The gear motor of a rope hoist drives its drum through one pair of spur gears, and you have the small one. Distances run along the reducer's shaft from its shoulder, in mm.

The shaft is 22 across and ends at 38, with an M8 thread in its end, a 6 mm key from 5 to 33, and a 30 mm washer to clamp against. The mating wheel has 49 teeth of module 3, 20°, between 15 and 38; it must turn 1.75 times slower, at a centre distance of 115.5.

Up to 7 the shaft passes a 68 mm hole in a plate. Four screw heads, 10 across on an 80 mm circle, stand out of that plate up to 13. Beyond them there is a case with 48 mm radius.

Torque is 103 N m in normal lifting and 165 when the drive trips. It runs in grease. 200 a year.

The wheel and the ratio give 28 teeth, with a pitch diameter of 84 mm. At 103 N m the teeth push with 103 / 0.042 = 2.45 kN. Over the wheel's 23 mm face that bends them with about 2450 / (23 × 3 × 0.35) = 101 MPa, and 162 at the trip. I hob them in 42CrMo4 and harden and grind them, as the few teeth here meet the wheel most often.

The teeth run from 14 to 39. They start 1 mm beyond the screw heads and overlap the wheel by 1 mm on each side, so small errors in position cost no face width.

A plain hub, 40 across, reaches back to the shaft's shoulder between the screw heads. The pinion is 39 long, 1 mm more than the shaft, so the end washer clamps the gear and not the shaft. The bore has 0.03 play and a keyway.

The model, in CadQuery:

```python
"""Pinion. The shaft lies along z, with its shoulder at z = 58."""

import math
import cadquery as cq

MODULE = 3
PINION_TEETH = 28
BACKLASH = 0.1
GEAR_Z = (72, 97)
PINION_HUB_Z = 58
OUTPUT_D = 22
OUTPUT_KEY = (6, 28, 13.8)
PINION_OUT = [(19, PINION_HUB_Z), (20, PINION_HUB_Z + 1), (20, GEAR_Z[0])]
PINION_IN = [(OUTPUT_D / 2 + 0.8, PINION_HUB_Z), (OUTPUT_D / 2 + 0.015, PINION_HUB_Z + 0.8), (OUTPUT_D / 2 + 0.015, GEAR_Z[1])]


def turned(outside):
    """A solid turned piece: the list is (radius, z), from below."""
    corners = [(0, outside[0][1]), *outside, (0, outside[-1][1])]
    return cq.Workplane("XZ").polyline(corners).close().revolve(360, (0, 0, 0), (0, 1, 0))


def gear_outline(teeth, z):
    """Involute teeth, 20 degrees, the first on +x."""
    pitch = MODULE * teeth / 2
    base, root, tip = pitch * math.cos(math.radians(20)), pitch - 1.25 * MODULE, pitch + MODULE
    involute = lambda r: math.tan(math.acos(min(base / r, 1))) - math.acos(min(base / r, 1))
    half = lambda r: (math.pi * MODULE / 2 - BACKLASH) / (2 * pitch) + involute(pitch) - involute(r)
    polar = lambda r, a: (r * math.cos(a), r * math.sin(a))
    radii, step = [root + (tip - root) * k / 7 for k in range(8)], 2 * math.pi / teeth
    outline = cq.Workplane("XY", origin=(0, 0, z))
    for a in (k * step for k in range(teeth)):
        outline = (
            outline.spline([polar(r, a - half(r)) for r in radii])
            .threePointArc(polar(tip, a), polar(tip, a + half(tip)))
            .spline([polar(r, a + half(r)) for r in reversed(radii)])
            .threePointArc(polar(root, a + step / 2), polar(root, a + step - half(root)))
        )
    return outline.close()


result = (
    gear_outline(PINION_TEETH, GEAR_Z[0])
    .extrude(GEAR_Z[1] - GEAR_Z[0])
    .union(turned(PINION_OUT))
    .cut(turned(PINION_IN))
    .cut(cq.Workplane("XY").box(OUTPUT_KEY[2], OUTPUT_KEY[0], 400, centered=(False, True, True)))
)
```
